This is the front housing of a surge-protector pole, 36 mm pitch, 90 high. From the middle of the rail's front face (y rearward, z up, mm):

- Board panel: opening 46 high; nose between y = -44 and -60, over branch blocks, 31.1 x 40, whose ends reach y = -56.3.
- Base: lip 33.5 x 87.6, 7 beyond the seam; seam y = -27.5, -20 within z = ±24.5. Barbs 5.2 long, 0.8 high: sides (y, z) = (-30.8, ±35.2), (-23.3, ±17.3); ends x = ±7, y = -30.8.
- M5 screws, heads 9.5 wide, undersides y = -35: (x, z) = (±9, 36), (-9, -36). They must stay captive, out of finger reach.
- Copper bars, fronts y = -19, z = ±26, bare near x = -4, 6 above and -7.5, 3 below: keep them seated.
- Three clear windows, 11 apart, z = -11: faces 5.3 x 5.8; flanges 8 x 13.6 x 1.1, fronts y = -57.2, with countersunk 1.6 holes at x + 1, z ± 4.6.
- Ring key, 14.8 x 15.2 outside, 12.9 x 11.5 inside, 1 into each side: y = -43.3, z = 0.
- Dowel, 3 diameter, lower end: x = -9, y = -37.8.

We need 80,000 a year.

Live screws sit right behind this face, so it is moulded in flame-retardant PA6 V0, with 2 mm side walls and a 1.5 mm front.

The nose is 45 mm high and ends at y = -60, which fits the panel. A 1 mm skirt laps over the base's lip, and its twelve windows take the barbs. Slides form these windows, the ring grooves, the flutes and the dowel hole.

Each screw well narrows to 7.2 mm. A screwdriver passes, but the 9.5 mm head cannot come out and a finger cannot reach it. Four long ribs end 0.1 mm before the copper bars and keep them on their seats.

Two studs behind each window fill the flange's countersunk holes when melted. The model shows them melted; the mould must form plain pins, 1.4 mm across and 2.03 mm long, over which the flange can pass. They sit 1 mm off centre, so a window goes in one way up only. Shallow flutes mark the sides.

The model, in CadQuery:

```python
"""Cover."""

from math import radians, tan
import cadquery as cq

WIDTH = 35.9
HEIGHT = 90
NOSE_H = 45
SHOULDER = -44
NOSE = -57.5
CROWN = -60
NOSE_R = ((NOSE_H / 2) ** 2 + (NOSE - CROWN) ** 2) / (2 * (NOSE - CROWN))
CORNER_R = 1.2
EDGE_R = 0.4
SEAM_END, SEAM_MID, SEAM_END_Z, SEAM_MID_Z = -27.5, -20, 27, 24.5
WALL = 2
FRONT_WALL = 1.5
DRAFT = 0.5
PLAY = 0.2
FIT = 0.1
ROOM_W = 31.3
LAND, INSIDE_R = 0.5, 0.5  # allowance at the windows' seat and the dowel hole, inside corners
SKIRT, LAP = 1, 7  # the cover's skirt laps over the base's lip
LIP_X = WIDTH / 2 - SKIRT - PLAY
SNAP_W = 2.4
SNAP_L = 5.6
SNAP_INSET = 3.3
SNAPS = [(y - SNAP_INSET, s * z) for y, z in ((SEAM_END, 35.2), (SEAM_MID, 17.3)) for s in (1, -1)]
END_SNAPS = [(x, SEAM_END - SNAP_INSET) for x in (-7, 7)]  # they take the thrust of a screw that is backed out too far
FLUTES, FLUTE_FROM, FLUTE_W, FLUTE_DEEP = [(-46.5, 20.5), (-42.3, 42.5), (-38.1, 42.5)], 8.5, 1.2, 0.4
COUPLER_Y, COUPLER_OUT, COUPLER_IN, COUPLER_DEEP = -43.3, (15, 15.4), (12.6, 11.2), 1.1
SLACK = 0.3  # where the tolerances of several pieces add up
WINDOW_W, WINDOW_H, WINDOW_PITCH, WINDOW_Z = 5.5, 6, 11, -11
FLANGE_Y = -57.2
FLANGE_H = 13.6
FLANGE_T = 1.1
STUD_D, STUD_HEAD_D, STUD_HEAD_H = 1.4, 2.6, 0.6  # heat stakes
STUDS = [(1, z) for z in (-4.6, 4.6)]  # off centre, so that a window fits one way up only
HOLD_DOWNS, HOLD_DOWN = [(-4.1, 26), (6.3, 26), (-7.5, -26), (3, -26)], (1.4, 7)
TERMINAL_X, TERMINAL_Z, ACCESS_D, ACCESS_DEEP = 9, 36, 9, 0.7
TERMINALS = [(-TERMINAL_X, TERMINAL_Z), (TERMINAL_X, TERMINAL_Z), (-TERMINAL_X, -TERMINAL_Z)]
THROAT_D = 7.2  # screw wells: the IEC 60529 finger enters 2.3
SCREW_L = 16
HEAD_D = 9.5
BAR_Y = -19
HEAD_Y = BAR_Y - SCREW_L
WELL_D, WELL_STEP = 11.4, HEAD_Y - 3
BRANCHES = 3
CARRIER_FRONT = -54.3
DOWEL_D, DOWEL_Y = 3, -37.8  # the dowel that enters the lower end


def at_x(x):
    """Workplane (y, z) that extrudes to the right."""
    return cq.Workplane("YZ", origin=(x, 0, 0))


def at_y(y):
    """Workplane (x, z) that extrudes to the front."""
    return cq.Workplane("XZ", origin=(0, y, 0))


def behind_seam(lap=0):
    """All that lies behind the stepped seam, moved forward by lap."""
    half = [(SEAM_MID - lap, SEAM_MID_Z - lap / 3), (SEAM_END - lap, SEAM_END_Z - lap / 3),
            (SEAM_END - lap, HEIGHT), (HEIGHT, HEIGHT)]
    corners = half + [(y, -z) for y, z in reversed(half)]
    return at_x(0).polyline(corners).close().extrude(WIDTH, both=True)


def under_crown(depth):
    """The cylinder that lies depth under the nose's face."""
    return at_x(0).moveTo(CROWN + NOSE_R, 0).circle(NOSE_R - depth).extrude(WIDTH, both=True)


def stake_head():
    """The countersunk hole in a window's flange, which the melted stud fills."""
    hole = STUD_D / 2 + FIT
    return (
        cq.Workplane("XY")
        .polyline([(0, 0), (hole, 0), (hole, FLANGE_T - STUD_HEAD_H), (STUD_HEAD_D / 2, FLANGE_T), (0, FLANGE_T)])
        .close()
        .revolve(360, (0, 0), (0, 1))
    )


head = stake_head()
top, nose, slope = HEIGHT / 2, NOSE_H / 2, tan(radians(DRAFT))
outline = [(SEAM_MID, top + (SEAM_MID - SEAM_END) * slope), (SHOULDER, top - (SEAM_END - SHOULDER) * slope),
           (SHOULDER, nose), (NOSE, nose - (SHOULDER - NOSE) * slope)]
steps = [(y, -z) for y, z in reversed(outline)] + outline
cover = (
    at_x(0)
    .polyline(steps)
    .threePointArc((CROWN, 0), steps[0])
    .close()
    .extrude(WIDTH / 2, both=True)
)
cover = (
    cover.edges("|X")
    .filter(lambda e: e.Center().y < SEAM_END and abs(abs(e.Center().z) - nose) > 0.01)
    .fillet(CORNER_R)
)
cover = cover.faces("|X").edges("not >Y").fillet(EDGE_R)

# Rooms under the shoulders and in the nose, and the rebate for the lip
nose_room = (
    at_y(SEAM_MID)
    .rect(WIDTH - 2 * WALL, NOSE_H - 2 * WALL + PLAY)
    .extrude(SEAM_MID - CROWN, taper=DRAFT)
    .intersect(under_crown(FRONT_WALL))
)
shoulder_room = (
    at_y(SEAM_MID)
    .placeSketch(cq.Sketch().rect(WIDTH - 2 * WALL, HEIGHT - 2 * WALL).vertices().fillet(2 * INSIDE_R))
    .extrude(SEAM_MID - SHOULDER - FRONT_WALL, taper=DRAFT)
)
rebate = (
    at_y(SEAM_MID)
    .rect(WIDTH - 2 * SKIRT, HEIGHT - 2 * SKIRT)
    .extrude(SEAM_MID - SHOULDER, taper=DRAFT)
    .intersect(behind_seam(LAP + PLAY))
)
cover = cover.cut(nose_room.union(shoulder_room)).cut(rebate).cut(behind_seam())

# Screw wells: the throat keeps fingers out and the head captive
cover = (
    cover
    .union(at_y(HEAD_Y).pushPoints(TERMINALS).circle(WELL_D / 2).extrude(HEAD_Y - SHOULDER - 1, taper=-DRAFT))
    .cut(at_y(HEAD_Y).pushPoints(TERMINALS).circle(HEAD_D / 2 + FIT).extrude(HEAD_Y - WELL_STEP))
    .cut(at_y(SHOULDER).pushPoints(TERMINALS).circle(THROAT_D / 2).extrude(SHOULDER - WELL_STEP, taper=DRAFT))
)

# Counterbores; the fourth position is blanked
cover = cover.cut(
    at_y(SHOULDER).rarray(2 * TERMINAL_X, 2 * TERMINAL_Z, 2, 2).circle(ACCESS_D / 2).extrude(-ACCESS_DEEP)
)

# Ribs that hold the bars on their ledges
cover = cover.union(
    at_y(SHOULDER + FRONT_WALL)
    .pushPoints(HOLD_DOWNS)
    .rect(*HOLD_DOWN)
    .extrude(SHOULDER + FRONT_WALL - BAR_Y + FIT, taper=DRAFT)
)

# Status windows, with a flat seat and two studs behind each
cover = cover.union(
    at_y(FLANGE_Y).moveTo(0, WINDOW_Z + 0.5).rect(2 * LIP_X, FLANGE_H - 1).extrude(FRONT_WALL - PLAY)
)
cover = cover.cut(
    at_y(FLANGE_Y).moveTo(0, WINDOW_Z).rect(ROOM_W - LAND, FLANGE_H + LAND).extrude(-FLANGE_T)
)
studs = [(i * WINDOW_PITCH + x, FLANGE_Y, WINDOW_Z + z) for i in (-1, 0, 1) for x, z in STUDS]
for stud in studs:
    cover = cover.union(head.translate(stud))
cover = cover.cut(
    at_y(CARRIER_FRONT)
    .center(0, WINDOW_Z)
    .rarray(WINDOW_PITCH, 1, BRANCHES, 1)
    .rect(WINDOW_W, WINDOW_H)
    .extrude(CARRIER_FRONT - CROWN)
)

# Snap windows in both ends, and a hole below for the dowel
for s in (1, -1):
    cover = cover.cut(
        cq.Workplane("XY", origin=(0, 0, s * HEIGHT / 2))
        .pushPoints(END_SNAPS)
        .rect(SNAP_L, SNAP_W)
        .extrude(-s * (SKIRT + PLAY))
    )
cover = cover.cut(
    cq.Workplane("XY", origin=(0, 0, -HEIGHT / 2))
    .moveTo(-TERMINAL_X, DOWEL_Y)
    .circle((DOWEL_D + SLACK) / 2)
    .extrude(WALL + LAND)
)

# Both sides: snap windows, flutes and the groove for the coupler
for s in (1, -1):
    side = s * WIDTH / 2
    cover = cover.cut(at_x(side).pushPoints(SNAPS).rect(SNAP_W, SNAP_L).extrude(-s * (SKIRT + PLAY)))
    for y, z in FLUTES:
        cover = cover.cut(
            at_x(side).moveTo(y, (FLUTE_FROM + z) / 2).rect(FLUTE_W, z - FLUTE_FROM).extrude(-s * FLUTE_DEEP)
        )
    cover = cover.cut(
        at_x(side)
        .moveTo(COUPLER_Y, 0)
        .rect(*COUPLER_OUT)
        .moveTo(COUPLER_Y, 0)
        .rect(*COUPLER_IN)
        .extrude(-s * COUPLER_DEEP)
    )

result = cover
```
